The leg stands on this part, which rocks on the hinge of a prosthetic foot, 15 degrees toes down and 6 up. From the middle of the hinge:

- Leg adapter above: inverted pyramid 17 mm across the top, 11 high, 14 degree flanks, on a dome of radius 26. Top at 43 mm at most.
- Between the lugs: a yoke and its bushes, 36 mm long. The yoke's top radius is 8; the bush flanges at its ends are 18 across.
- Hinge pin: 10 mm, stepped to 8 at one end, held there by an M5 countersunk screw.
- Rubber bumper: 24 mm across, 8 mm bore, centred 38 behind. Its free top is 12.5 up; squeeze it about 3 mm at rest.
- Stop pad: studs with tops 3.6 below the hinge at 13 ahead, falling 4 degrees forward.

Room: 50 mm wide, 60 behind, 43 ahead. Loads: 120 N m toes up, 1.6 kN from the bumper, 1.3 kN from the leg. Wet. 3,000 a year.

Stainless 420, tempered to yield at about 700 MPa, carries the pyramid. Its neck is 12.9 mm square: 120,000 / (12.9³ / 6) = 335 MPa, before the notch, if the adapter stood clear of the dome. That is too much at every step, so it must seat there. A cast root radius of 2.5 mm eases the notch.

Investment casting forms pyramid, 3 mm hollow dome, lugs, arm and lip in one piece. The fork is milled, and the bores are ground in line after hardening.

The lugs are 5.35 mm thick, 47 over all. The rear arm tapers from 5.2 to 2.2 mm. Its flat seat lets the rubber bulge, and an 8.6 mm spigot grips the bumper's bore. The front lip, 3.2 mm thick between two cheeks, rests up to 0.3 mm into the pad's studs, so there is no rocking play at rest. Its pocket is open in front and drains. The pyramid's top is 33.7 mm up.

The model, in CadQuery:

```python
"""Ankle body. Rocks with the axle: pyramid and hollow dome for the leg, an arm whose spigot grips the bumper, and a broad, round-edged lip for the pad."""

import math
import cadquery as cq

HEEL_RISE = 10
RIM_Z = HEEL_RISE + 62
AXIS_Y = 76
TROUGH_R = 13
TROUGH_Z = 52
RAMP_ANGLE = 4
STUD_HIGH = 1.4
POCKET_Y = AXIS_Y - 38
AXIS_RISE = 5  # the hinge's height over the centre line of the foot's trough, in which the yoke lies
AXIS_Z = TROUGH_Z + AXIS_RISE
CHAMFER = 0.5
AXLE_D = 10
AXLE_END_D = 8
DRILL_POINT = 118
AXLE_SCREW_HEAD = 11.2
YOKE_L = 34
BUSH_FLANGE_T = 1
END_PLAY = 0.15  # at each lug
FORK_W, FORK_L, FORK_NOSE_W, FORK_R, FORK_LEAD = YOKE_L + 2 * (BUSH_FLANGE_T + END_PLAY), 24, 31, 4.5, (0.6, 1.5)
ANKLE_W, CHEEK_T, TAIL_W = 47, 2.2, 21
PLAN_R, SIDE_R, WEB_R, ANKLE_EDGE_R, CORNER_R, ROOT_R = 13, 4, 10, 1, 2, 1
LUG_R, LUG_FLANK, LUG_LEAD_D = 9, 30, 8.6  # the lead-in leaves a flat for the axle's shoulder
PLATE_Z = (10, 13)  # underside and top
ARM_Y, ARM_T = (-14, -52), (5.2, 2.2)  # the rear arm at its root and its tail
BUMPER_Y, SPIGOT_D, SPIGOT_L, SPIGOT_TIP_R = POCKET_Y - AXIS_Y, 8.6, 6, 2
NOSE_Y = (20.5, 23, 36.5)  # back and front of the wall that carries the lip; where the cheeks run out on it
LIP_Y, LIP_W, LIP_T = 39.5, 25, (3.2, 2.5)  # thickness between the cheeks, and at the edge
LIP_SET = 0.3  # the bumper presses it so far into the studs
DOME_R, DOME_D, DOME_ROOT_R, DOME_WALL, VAULT_D, VAULT_Z = 26, 44, 1, 3, 33.6, 18
PYRAMID_TOP, PYRAMID_H, PYRAMID_Z, PYRAMID_ANGLE = 17, 11, 22.7, 14  # four-screw pyramid of modular leg adapters
PYRAMID_CORNER_R, PYRAMID_ROOT_R = 4, 2.5


def tan(degrees):
    return math.tan(math.radians(degrees))


def ramp_z(y):
    return TROUGH_Z - (y - AXIS_Y - TROUGH_R) * tan(RAMP_ANGLE)


def lip_z(y):
    """The underside of the ankle's front lip, which rests on the studs."""
    return ramp_z(AXIS_Y + y) + STUD_HIGH - LIP_SET - AXIS_Z


def arm_z(y):
    """The underside of its rear arm: a flat seat without a rim, so that the bumper bulges freely."""
    share = (y - ARM_Y[0]) / (ARM_Y[1] - ARM_Y[0])
    return PLATE_Z[1] - ARM_T[0] - (ARM_T[1] - ARM_T[0]) * share


def rounded_outline(corners, radius):
    """A symmetric outline, given by the corners of its right half, with all corners rounded."""
    points = [*corners, *[(-x, y) for x, y in reversed(corners)]]
    outline = cq.Wire.makePolygon([cq.Vector(x, y, 0) for x, y in points], close=True)
    return cq.Workplane(obj=outline.fillet2D(radius, outline.Vertices())).toPending()


def ankle_plan():
    """The rocking body from above: widest at the lugs, tapering to the tail and the lip."""
    half = ANKLE_W / 2
    corners = [(TAIL_W / 2, ARM_Y[1]), (half, -FORK_L / 2), (half, FORK_L / 2), (LIP_W / 2, LIP_Y)]
    return rounded_outline(corners, PLAN_R)


def ankle_side():
    """The rocking body from the side: a tapering arm behind, the lug, and cheeks that fall to the lip."""
    tail, edge, top = ARM_Y[1] - 2, LIP_Y + 2, PLATE_Z[1]
    flank = math.radians(LUG_FLANK)
    heel = (-LUG_R * math.cos(flank), -LUG_R * math.sin(flank))
    web_y = heel[0] - (arm_z(ARM_Y[0]) - heel[1]) * tan(LUG_FLANK)
    web, brow = (web_y, arm_z(web_y)), (NOSE_Y[1] + 2, top)
    lip = [(y, lip_z(y) + LIP_T[1]) for y in (edge, NOSE_Y[2])]

    def edge_at(point):
        return cq.selectors.NearestToPointSelector((0, *point))

    return (
        cq.Workplane("YZ")
        .polyline([(tail, arm_z(tail)), web, heel, (0, lip_z(0)), (edge, lip_z(edge)), *lip, brow, (tail, top)])
        .close()
        .extrude(ANKLE_W, both=True)
        .union(cq.Workplane("YZ").circle(LUG_R).extrude(ANKLE_W, both=True))
        .edges(edge_at(brow) + edge_at(lip[1]))
        .fillet(SIDE_R)
        .edges(edge_at(web) + edge_at((LUG_R, lip_z(LUG_R))))
        .fillet(WEB_R)
    )


def fork_plan():
    """The room for the yoke, between the rocking body's lugs and under its dome."""
    corners = [(FORK_W / 2, ARM_Y[0]), (FORK_W / 2, FORK_L / 2), (FORK_NOSE_W / 2, NOSE_Y[0])]
    return rounded_outline(corners, FORK_R)


def dome_centre_z():
    return PLATE_Z[1] - math.sqrt(DOME_R**2 - DOME_D**2 / 4)


def dome_point(z):
    """A point of the dome's outline at the given height."""
    return (math.sqrt(DOME_R**2 - (z - dome_centre_z()) ** 2), z)


def ankle_hollow():
    """The room under the rocking body: the fork, with a lead-in for the yoke, and the vault of the dome."""
    fork = fork_plan().extrude(-RIM_Z).translate((0, 0, PLATE_Z[0])).faces(">Z").edges().fillet(ROOT_R)
    vault = (
        cq.Workplane("XY")
        .circle(VAULT_D / 2)
        .extrude(VAULT_Z)
        .intersect(cq.Workplane("XY").sphere(DOME_R - DOME_WALL).translate((0, 0, dome_centre_z())))
        .edges(cq.selectors.BoxSelector((-1, -1, 1), (1, 1, RIM_Z)))
        .fillet(SIDE_R)
    )
    mouth, throat = FORK_W / 2 + FORK_LEAD[0], FORK_W / 2 - FORK_LEAD[0]
    low, high = -LUG_R, -LUG_R + 2 * FORK_LEAD[1]
    lead = (
        cq.Workplane("XZ")
        .polyline([(-mouth, low), (mouth, low), (throat, high), (-throat, high)])
        .close()
        .extrude(LUG_R, both=True)
    )
    return fork.union(vault).union(lead)


def nose_pocket():
    """Between the cheeks, over the lip; open to the front, so that it drains."""
    back, front = NOSE_Y[1], LIP_Y
    over_lip = (
        cq.Workplane("YZ")
        .polyline([(back, lip_z(back) + LIP_T[0]), (front, lip_z(front) + LIP_T[0]), (front, RIM_Z), (back, RIM_Z)])
        .close()
        .extrude(ANKLE_W, both=True)
    )
    return (
        ankle_plan()
        .offset2D(-CHEEK_T)
        .extrude(RIM_Z, both=True)
        .intersect(over_lip)
        .edges("|Z and <Y")
        .fillet(CORNER_R)
        .faces("<Z")
        .edges()
        .fillet(ROOT_R)
    )


def ankle_casting():
    """The rocking body before its bores; the pyramid's root is a full radius, which no cutter touches."""
    top = PLATE_Z[1]
    body = ankle_side().intersect(ankle_plan().extrude(RIM_Z, both=True))
    walls = body.faces().filter(lambda face: abs(face.normalAt().z) < 0.01)
    body = walls.edges("not |Z").fillet(ANKLE_EDGE_R)

    dome = (
        cq.Workplane("XZ")
        .moveTo(DOME_D / 2, top)
        .threePointArc(dome_point((top + PYRAMID_Z) / 2), dome_point(PYRAMID_Z))
        .lineTo(0, PYRAMID_Z)
        .lineTo(0, top)
        .close()
        .revolve(360, (0, 0, 0), (0, 1, 0))
    )
    body = body.union(dome).faces("%SPHERE").edges("<Z").fillet(DOME_ROOT_R)

    inset = PYRAMID_H * tan(PYRAMID_ANGLE)
    foot_w = PYRAMID_TOP - 2 * inset
    foot = cq.Sketch().rect(foot_w, foot_w).vertices().fillet(PYRAMID_CORNER_R - inset)
    head = cq.Sketch().rect(PYRAMID_TOP, PYRAMID_TOP).vertices().fillet(PYRAMID_CORNER_R)
    pyramid = (
        cq.Workplane("XY", origin=(0, 0, PYRAMID_Z))
        .placeSketch(foot, head.moved(cq.Location(cq.Vector(0, 0, PYRAMID_H))))
        .loft()
    )
    half = PYRAMID_TOP / 2
    root = cq.selectors.BoxSelector(
        (-half, -half, PYRAMID_Z - 0.1), (half, half, PYRAMID_Z + 0.1), boundingbox=True
    )
    body = body.union(pyramid).edges(root).fillet(PYRAMID_ROOT_R)

    seat_z = arm_z(BUMPER_Y)
    spigot = cq.Workplane("XY", origin=(0, BUMPER_Y, seat_z - SPIGOT_L)).circle(SPIGOT_D / 2).extrude(SPIGOT_L + 1)
    body = (
        body.union(spigot)
        .edges(cq.selectors.NearestToPointSelector((0, BUMPER_Y, seat_z - SPIGOT_L)))
        .fillet(SPIGOT_TIP_R)
        .edges(cq.selectors.NearestToPointSelector((0, BUMPER_Y, seat_z)))
        .fillet(ROOT_R)
    )
    return body.cut(ankle_hollow()).cut(nose_pocket())


lug_lead = cq.Solid.makeCone(
    LUG_LEAD_D / 2,
    0,
    LUG_LEAD_D / 2 / tan(DRILL_POINT / 2),
    cq.Vector(-FORK_W / 2, 0, 0),
    cq.Vector(-1, 0, 0),
)
result = (
    ankle_casting()
    .copyWorkplane(cq.Workplane("YZ", origin=(ANKLE_W / 2, 0, 0)))
    .cskHole(AXLE_D, AXLE_D + 2 * CHAMFER, 90, depth=ANKLE_W / 2)
    .copyWorkplane(cq.Workplane("ZY", origin=(-ANKLE_W / 2, 0, 0)))
    .cskHole(AXLE_END_D, AXLE_SCREW_HEAD, 90, depth=ANKLE_W / 2)
    .cut(cq.Workplane(obj=lug_lead))
)
```
